A light barrier is needed to count the slots of a wheel's encoder disc on a small indoor robot, two per robot and 600 a year. It stands on a 1.6 mm circuit board with four 0.8 mm holes, at 10 × 2.54 mm. Measured from the board's face, the disc's rim is 6 mm away and its open slots run from there to 10.5 mm. Screw heads turning with the disc come as near as 14.4 mm. The disc is 0.5 mm thick, stands square to the board midway between the two pairs of holes, and may wander 1 mm sideways with the shaft's end play. Room light must not upset the count.

The beam has to cross the disc between 6 and 10.5 mm from the board, so the body is a U with an arm on each side of the disc. One arm holds the emitter and the other the receiver.

The arms stand 11 mm high. That covers the full depth of the slots and stays 3.4 mm short of the turning screw heads. The gap is 5 mm, which leaves 2.25 mm on each side of the 0.5 mm disc, more than twice its wander. The gap's floor is 3.5 mm thick, so the rim clears it by 2.5 mm.

The housing is injection moulded in dark polycarbonate, which lets infrared through and holds back visible light. It is 13 mm long and 6 mm wide. Four 0.5 mm square leads reach 1 mm past the board for soldering.

The model, in CadQuery:

```python
"""Optical fork."""

import cadquery as cq

UP = (True, True, False)


def grid(columns, rows, dx, dy):
    return [((i - (columns - 1) / 2) * dx, (k - (rows - 1) / 2) * dy) for i in range(columns) for k in range(rows)]


PCB_T = 1.6
PITCH = 2.54  # between the two leads of an arm
LEG = 0.5
FORK_L, FORK_W, FORK_H, FORK_GAP, FORK_FLOOR = 13, 6, 11, 5, 3.5  # ITR9608
FORK_PINS = grid(2, 2, 10, PITCH)  # cathode, anode, collector, emitter

fork = cq.Workplane("XY").box(FORK_L, FORK_W, FORK_H, centered=UP)
fork = fork.cut(
    cq.Workplane("XY", origin=(0, 0, FORK_FLOOR)).box(FORK_GAP, FORK_W, FORK_H, centered=UP)
)
fork = fork.union(
    cq.Workplane("XY").pushPoints(FORK_PINS).rect(LEG, LEG).extrude(-(PCB_T + 1))
)

result = fork
```
